- A snake robot creeps on sliding belly plates. This part guards the lower front and side edges of one plate, and takes the floor when the springy scale behind the plate is overloaded.
- Plate: PVC, 53 mm long, 98 mm wide, 6 mm thick, corners of 3 mm radius. It slopes down to the rear by 2.5°. Its underside may be grooved up to 0.7 mm deep.
- Scale: a sheet lying flat under the plate, 91 mm wide, from 49.5 mm ahead of the plate's rear edge to beyond that edge. Its front corners have a radius of 3 mm. It is 1.5 mm thick, and 2 mm on one plate of the 22.
- The part must slide forward over dry indoor floors without catching.
- Worst load: the whole robot, 83 N, set down on one plate.
- 22 a year.

A rail that wears on floors and wraps three edges is simplest as one bent wire. Stainless 304 of 3 mm needs no coating that would rub off. It is ordered annealed, for the bends stretch its outer side by 38%.

It is a U, open to the rear: a front run with its centre 1.6 mm inside the plate's edge, two bends of 4 mm radius and two legs that end 0.4 mm short of the rear edge. The inside of the U clears the scale by 0.4 mm in front and at the sides.

Let 0.7 mm into the plate, the wire stands out 2.3 mm, so it lies 0.8 mm below a 1.5 mm scale and 0.3 mm below the one 2 mm scale. A 2.4 mm wire would stand out only 1.7 mm: enough for the thinner scales, but the 2 mm one would stand 0.3 mm lower than its wire and take the floor itself. One size for all 22 plates can't be mixed up, and adds 85 g, 1% of the robot. The plate's designer is asked for a round-bottomed groove of 3.1 mm diameter, 0.7 mm deep, along the wire's centre line on every plate. The plate backs the wire along its whole length, so the 83 N presses on it and hardly bends it. It is set in epoxy, since PVC cement doesn't hold steel. The ends are chamfered 0.4 mm.

CAD program (build123d, mm):

```python
"""Runner. Guards the plate's lower edge, and lands as a long, flat ramp when the scale is overloaded."""

from build123d import *

ROD_CHAMFER = 0.4
PLATE_L = 53
PLATE_W = 98
PLATE_X = -PLATE_L / 2
RUNNER_D, RUNNER_INSET, RUNNER_BEND_R = 3, 1.6, 4  # thick enough to lie below the one 2 mm scale too
RUNNER_GROOVE_DEPTH = 0.7
RUNNER_X, RUNNER_Y = PLATE_X - PLATE_L / 2 + RUNNER_INSET, PLATE_W / 2 - RUNNER_INSET
RUNNER_LEG, RUNNER_Z = 51, RUNNER_GROOVE_DEPTH - RUNNER_D / 2


def mirrored(half):
    """An outline from its half on the +y side."""
    return [*half, *[(x, -y) for x, y in reversed(half)]]


def runner_path(z, leg):
    with BuildLine(Plane.XY.offset(z), mode=Mode.PRIVATE) as path:
        FilletPolyline(mirrored([(RUNNER_X + leg, RUNNER_Y), (RUNNER_X, RUNNER_Y)]), radius=RUNNER_BEND_R)
    return path.wire()


def wire_along(path, diameter):
    with BuildPart(mode=Mode.PRIVATE) as wire:
        with BuildSketch(Plane(path @ 0, z_dir=path % 0)):
            Circle(diameter / 2)
        sweep(path=path)
    return wire.part


with BuildPart() as runner:
    add(wire_along(runner_path(RUNNER_Z, RUNNER_LEG), RUNNER_D))
    chamfer(runner.faces().filter_by(GeomType.PLANE).edges(), ROD_CHAMFER)

result = runner.part
```
